Design the rear cover that keeps dust and water jets off a servo motor's encoder. The datum is the motor's rear face, about 78.5 mm square, which reaches 106 °C. Places on it are from the motor's axis, seen from behind, with x to the right and y up. On it stand a steel cup of 50 diameter and 18 height, with ears out to 33.5 from the axis, and four screw heads, 7 wide and 4 high, at (35, 21.5) and its quarter turns. Leads loop round the cup, 30 above the axis at the top and 33 out at the sides, and an M3 earth screw at (21.8, -21.8) has a washer of 6 diameter. M3 threads for the cover lie at (21.5, 35) and its quarter turns, and a gasket must end up 0.8 thick. M6 mounting screws with 10 mm heads pass the corners 45 from the axis. A cable receptacle with a 21 x 12.4 flange and an 8 mm square neck sits on top, 38.7 above the axis, 10 to the left and 12 behind the face. Two 2.2 mm self-tapping screws hold it, one 8.2 to the right and 3 forward of its centre, the other diagonally opposite. The motor may reach 36 behind the face. Yearly need: 20,000.

Heat, jets and a complicated outline at 20,000 a year point to a moulding in flame-retardant PA6 with 30% glass. The back is 2.5 mm thick, and the inside ends 1.5 mm above the steel cup.

The cover must not rest on rubber alone. Round each M3 hole a stop of 5.6 mm diameter and 0.8 mm height touches the metal, so the screws clamp through it and the gasket's squeeze is fixed. Scallops bring the M3 heads down to a 3.5 mm foot. Notches on the underside clear the four screw heads by 1.4 mm in height, and cores above them thin the wall. Cores of 3.8 mm straight above the heads would leave 4 to 5 mm between them and the encoder's room, up to twice the back's thickness, which invites sinks and a warped gasket face. So the three cores away from the receptacle are 4.6 mm in diameter and stand nearer the room, at (34, 20.4), (-34, -20.4) and (20.4, -34), which leaves about 3 mm. The fourth is hemmed in by the receptacle's screw: it is only 3.2 mm in diameter and leaves 4 to 5 mm, so a sink can still form there. The corners are cut back for the M6 screws.

The receptacle's seat, window and two pilot holes face sideways, so one slide forms them all. One of these holes would break into the encoder's room, so a rib stands there to hold its screw.

The model, in CadQuery:

```python
"""Cover 80. z runs back along the shaft from the motor's front mounting face, so the rear face lies at z = 74; y is up."""

import cadquery as cq

DRAFT = 0.6  # degrees, on the cover's outside, its scallops and its room
CLEARANCE = {2: 2.4, 3: 3.4, 4: 4.5, 6: 6.6}


class F80:
    """The 80 frame: 2.4 N m at 3,000 rpm, 220 V, 4.5 A; 12 slots, 10 poles."""

    side = 80
    recess, recess_r, edge_r = 26, 6.5, 1.8  # the four corners, cut back for the mounting screws
    back, length = 74, 96  # rear shield to cover, and overall
    screw_at = (35, 21.5)  # one of four body screws; the cover's screws mirror them


OUTLET_BASE = (21, 12.4, 1.8)
OUTLET_SCREW_AT = (8.2, 3)
GASKET_FITTED = 0.8
WINDOW = (8.2, 8.2)
ENCODER_OUTLET = (-10, 38.7, 86)  # its seat on the cover
PILOT_HOLE = 1.8
PILOT_DEEP = 7
COVER_Z = F80.back + GASKET_FITTED
COVER_SIDE, COVER_WALL, COVER_FOOT, SCALLOP_W, HEAD_NOTCH = 78.3, 2.5, 3.5, 8.6, 4.6
COVER_ROOM_D = 69
COVER_BAY = 30.6
COVER_CORE_AT = (34, 20.4)  # nearer the room than the screw's head is, to keep the wall even
COVER_PIN_AT = (-22, 33.2)
COVER_STOP_D = 5.6

OUTER_CORNERS = ">X or <X or >Y or <Y"


def pinwheel(x, y):
    """A point and its three quarter turns."""
    return [(x, y), (-y, x), (-x, -y), (y, -x)]


def outlet_screws(hand=1):
    """The receptacle's two screws, or with hand -1 the plug's."""
    return [(way * OUTLET_SCREW_AT[0], way * hand * OUTLET_SCREW_AT[1]) for way in (1, -1)]


COVER_SCREWS_80 = pinwheel(*F80.screw_at[::-1])


def pilot_hole():
    """For a thread-forming screw in a moulding; it runs along -z."""
    return cq.Solid.makeCone(
        PILOT_HOLE / 2 + 0.05, PILOT_HOLE / 2 - 0.05, PILOT_DEEP, cq.Vector(0, 0, 0), cq.Vector(0, 0, -1)
    )


def level(z):
    return cq.Workplane("XY", origin=(0, 0, z))


def from_top(x, y, z):
    """A workplane whose normal points up and whose y points to the front."""
    return cq.Workplane(cq.Plane((x, y, z), (1, 0, 0), (0, 1, 0)))


def within(half):
    """Selects what lies in a square about the axis."""
    return cq.selectors.BoxSelector((-half, -half, -1), (half, half, 1))


def notches(z, at, width, amount, taper):
    """Four slots, each from a screw out through the nearer face."""
    x, y = at
    if x > y:
        centres, angle = pinwheel(x + width, y), 0
    else:
        centres, angle = pinwheel(x, y + width), 90
    return (
        level(z)
        .pushPoints(centres[::2])
        .slot2D(3 * width, width, angle)
        .pushPoints(centres[1::2])
        .slot2D(3 * width, width, angle + 90)
        .extrude(amount, taper=taper)
    )


def outline_80(side):
    """The section of the 80 frame, where it is that wide."""
    f, inset = F80, (F80.side - side) / 2
    recess = f.recess - inset
    return (
        cq.Sketch()
        .rect(side, 2 * recess)
        .rect(2 * recess, side)
        .clean()
        .vertices(within(recess + 1))
        .fillet(f.recess_r + inset)
        .reset()
        .vertices(OUTER_CORNERS)
        .fillet(f.edge_r - inset)
        .reset()
    )


def cover_80_room():
    length = COVER_SIDE - 2 * COVER_WALL
    rib_x, rib_y = ENCODER_OUTLET[0] + OUTLET_SCREW_AT[0], ENCODER_OUTLET[1]
    rib_w, rib_h = 4.6, 2 * PILOT_DEEP + 2
    rib_end = rib_y - rib_h / 2
    rib_corners = cq.selectors.BoxSelector(
        (rib_x - rib_w / 2 - 0.5, rib_end - 0.5, -1), (rib_x + rib_w / 2 + 0.5, rib_end + 0.5, 1)
    )
    return (
        cq.Sketch()
        .circle(COVER_ROOM_D / 2)
        .rect(length, COVER_BAY)
        .rect(COVER_BAY, length)
        .clean()
        .vertices(within(COVER_ROOM_D / 2 - 1))  # where the bays leave the round room
        .fillet(1.5)
        .reset()
        .vertices(OUTER_CORNERS)
        .fillet(2)
        .reset()
        .push([(rib_x, rib_y)])  # a rib for the outlet's inner screw
        .rect(rib_w, rib_h, mode="s")
        .reset()
        .vertices(rib_corners)
        .fillet(1.5)
        .reset()
    )


def cover_80_slide():
    """The outlet's seat, its window and its pilot holes."""
    top = from_top(*ENCODER_OUTLET)
    seat = top.box(OUTLET_BASE[0] + 1, OUTLET_BASE[1] + 1, 1, centered=(True, True, False))
    hole = pilot_hole()
    holes = from_top(*ENCODER_OUTLET).pushPoints(outlet_screws()).eachpoint(lambda loc: hole.moved(loc), True)
    window = (
        from_top(*ENCODER_OUTLET)
        .placeSketch(cq.Sketch().rect(*WINDOW).vertices().fillet(2).reset())
        .extrude(-7, taper=1)
    )
    return seat.union(holes).union(window)


def cover_80_shell():
    f, deep = F80, F80.length - COVER_Z
    # the screws clamp through these stops, which set the gasket's squeeze
    stops = level(f.back).pushPoints(COVER_SCREWS_80).circle(COVER_STOP_D / 2).extrude(GASKET_FITTED)
    holes = level(f.back).pushPoints(COVER_SCREWS_80).circle(CLEARANCE[3] / 2).extrude(GASKET_FITTED + COVER_FOOT)
    return (
        level(COVER_Z)
        .placeSketch(outline_80(COVER_SIDE))
        .extrude(deep, taper=DRAFT)
        .faces(">Z")
        .edges()
        .chamfer(0.5)
        .cut(notches(f.length, f.screw_at[::-1], SCALLOP_W, COVER_FOOT - deep, DRAFT))
        .union(stops)
        .cut(holes)
    )


def cover_80_core():
    """The room for the encoder, and the notches over the body screws' heads, each cored on to thin the wall."""
    f, deep = F80, F80.length - COVER_Z - COVER_WALL
    core = cq.Solid.makeCone(2.3, 2.1, deep - 1)
    cores = (
        level(COVER_Z)
        .pushPoints([at for at in pinwheel(*COVER_CORE_AT) if at[1] < COVER_CORE_AT[0]])
        .eachpoint(lambda loc: core.moved(loc), True)
    )
    # this one keeps clear of the outlet's screw
    pin = cq.Workplane(obj=cq.Solid.makeCone(1.6, 1.4, deep - 1, cq.Vector(*COVER_PIN_AT, COVER_Z)))
    return (
        level(COVER_Z)
        .placeSketch(cover_80_room())
        .extrude(deep, taper=DRAFT)
        .union(notches(COVER_Z, f.screw_at, SCALLOP_W - 0.8, HEAD_NOTCH, 1))
        .union(cores)
        .union(pin)
    )


result = cover_80_shell().cut(cover_80_core()).cut(cover_80_slide())
```
